This layer lies between a drone's sliding battery plate and the battery strapped under it. Datum: centre of the plate, x across, y forward.

- The plate's underside is a flat keel, 41.2 mm wide and 86 mm long; its front corners taper at 30° from y = 35.5.
- Straps come down through slots 3 mm wide and 21 mm long, centred at (±16, ±22.5).
- Two 8.5 mm holes run through the plate at (±12, 0). The catches that hold it in the aircraft drop 2.5 mm into them from above.
- Rails stand on both sides of the keel, their undersides 0.2 mm above its own. Batteries may be wider than the keel, so straps up to 2 mm thick run outwards between battery and rails. They must not rub on the rails.
- The battery must not slip under its straps at 27.5 N.
- The aircraft, up to 5 kg, stands on its battery.
- Damp, dust, -5 to 40 °C. 200 a year.

Thickness comes first. The straps need 2 mm between battery and rails, and 3 mm of pad gives 3.2 mm, which leaves room for some compression.

The pad also has to grip, so it is rubber. EPDM stands weather and damp. Self-adhesive sheet needs no screws under the battery, and a laser cuts the outline without a die. A 5 kg aircraft puts 49 N on roughly 2,700 mm², or 0.02 MPa, so the pad hardly flattens.

The outline stays about 0.5 mm inside the keel, at 40.2 by 85 mm. Four notches narrow it to 28 mm where the straps come down, again 0.5 mm clear of the slots. Both ends taper alike, so it can be stuck on either way round. Corners have a 1 mm radius, which leaves no sharp tips to peel. Two 8.5 mm holes lie 12 mm either side of the centre, in line with the plate's, so that no bare adhesive faces the catches.

The part in CadQuery (millimetres):

```python
"""Battery pad. Self-adhesive; it grips the pack and holds it and its straps clear of the rails."""

import math
import cadquery as cq

GRIP_T = 3
SLIDE_PLAY = 0.2
RAIL_X = 27
RAIL_IN = 6
REBATE_W = 3
PACK_L = 86
NOSE_FROM = 30
NOSE_TAPER = 30
CHANNEL_Y = 22.5
CHANNEL_W = 35
CHANNEL_L = 21
CHANNEL_SLOT = 3
WING_HALF = RAIL_X - RAIL_IN + REBATE_W - SLIDE_PLAY
KEEL_HALF = RAIL_X - RAIL_IN - 2 * SLIDE_PLAY
NOSE_HALF = WING_HALF - (PACK_L / 2 - NOSE_FROM) * math.tan(math.radians(NOSE_TAPER))
GRIP_INSET, GRIP_R = 0.5, 1  # of the pad from the plate's edges and slots, and its corners
CATCH_X = 12
CATCH_SEAT = 8.5
SIDES = (1, -1)  # right, left


def both_x(half):
    """The corners of one half, and their mirror image across the y axis."""
    return half + [(-x, y) for x, y in reversed(half)]


def aft(corners):
    return [(x, -y) for x, y in reversed(corners)]


PACK_HOLES = [(s * CATCH_X, 0) for s in SIDES]


def battery_pad():
    """Notched where the straps come out of the plate."""
    side, notch = KEEL_HALF - GRIP_INSET, CHANNEL_W / 2 - CHANNEL_SLOT - GRIP_INSET
    near, far = (CHANNEL_Y + s * (CHANNEL_L / 2 + GRIP_INSET) for s in (-1, 1))
    quarter = [(side, near), (notch, near), (notch, far), (side, far), (NOSE_HALF - GRIP_INSET, PACK_L / 2 - GRIP_INSET)]
    return (
        cq.Workplane("XY")
        .polyline(both_x(aft(quarter) + quarter))
        .close()
        .extrude(GRIP_T)
        .edges("|Z")
        .fillet(GRIP_R)
        .faces(">Z")
        .workplane(origin=(0, 0, 0))
        .pushPoints(PACK_HOLES)
        .hole(CATCH_SEAT)
    )


result = battery_pad()
```
